To bring a circuit board under its stencil within 0.05 mm, an operator turns a knob, and this spindle must turn that into the motion of a brass nut tapped M8 x 0.75 without any end play. Counting from the outer face of a 3 mm wall with a 9 mm hole, the nut's near end moves between 4 and 14 mm inside; outside, a plain bush of 8 mm bore runs from 2.4 to 7.9 mm, with a recess 15.5 mm across between it and the wall, and the knob starts at 9.6 mm, with an 8 mm bore 20 mm deep and an M4 set screw at 14.6 mm. A spring behind the nut and the drag of the table together pull the spindle outward with up to about 80 N; 1,800 are needed a year.

The spring always pulls outward, so one shoulder facing the bush is enough to fix the spindle endways. That shoulder is a collar turned in one with the spindle, 12 mm across and 2 mm thick. It presses on the bush with 80 / 63 = 1.3 MPa and stays 0.4 mm off the wall, so it does not rub the paint.

The spindle is turned from C45 bright bar and blackened. The 0.75 mm pitch makes 0.05 mm equal to 24 degrees of knob; a standard M8 would leave 14. The thread reaches 25 mm inside the wall, so with the nut at its farthest, 11 mm are still engaged, less the end chamfer.

Outside, the shank is 7.96 mm across, a running fit in the bush, and ends 26 mm from the wall. A flat 1 mm deep and 8 mm long takes the set screw. The knob cannot slip round, and the burr that the screw raises stays below the shank's surface, so the knob still comes off.

CAD program (build123d, mm):

```python
"""Adjuster screw."""

from build123d import *

PLAY = 0.04  # running and slip fits, off the shaft
FLAT = 1  # depth of the flats under set screws
M4 = 4
M8 = 8
WASHER = {M4: (9, 4.3, 0.8), M8: (16, 8.4, 1.6)}  # outside, bore, thickness
WASHER_T = WASHER[M8][2]
ADJUST_PITCH = 0.75
FLANGE_T = 8
NECK_L = 10
BUSH_RIM_T = 1
COLLAR_D = 12
COLLAR_T = 2
COLLAR_ROOM_L = 3.4
COLLAR_AT = COLLAR_ROOM_L - BUSH_RIM_T - COLLAR_T  # clear of the painted wall
ADJUST_IN = 25
ADJUST_OUT = 26
ADJUST_FLAT_L = 8
KNOB_AT = FLANGE_T + WASHER_T
UP = (Align.CENTER, Align.CENTER, Align.MIN)
DOWN = (Align.CENTER, Align.CENTER, Align.MAX)


def end_edges(piece):
    levels = piece.edges().group_by(Axis.Z)
    return levels[0] + levels[-1]


with BuildPart() as screw:
    with Locations((0, 0, COLLAR_AT)):
        Cylinder(M8 / 2, ADJUST_IN + COLLAR_AT, align=DOWN)
        Cylinder(COLLAR_D / 2, COLLAR_T, align=UP)
    Cylinder((M8 - PLAY) / 2, ADJUST_OUT, align=UP)
    chamfer(end_edges(screw), ADJUST_PITCH)
    with Locations(Plane.XZ.offset(M8 / 2 - FLAT)), Locations((0, KNOB_AT + NECK_L / 2)):
        Box(M8, ADJUST_FLAT_L, FLAT, align=UP, mode=Mode.SUBTRACT)

result = screw.part
```
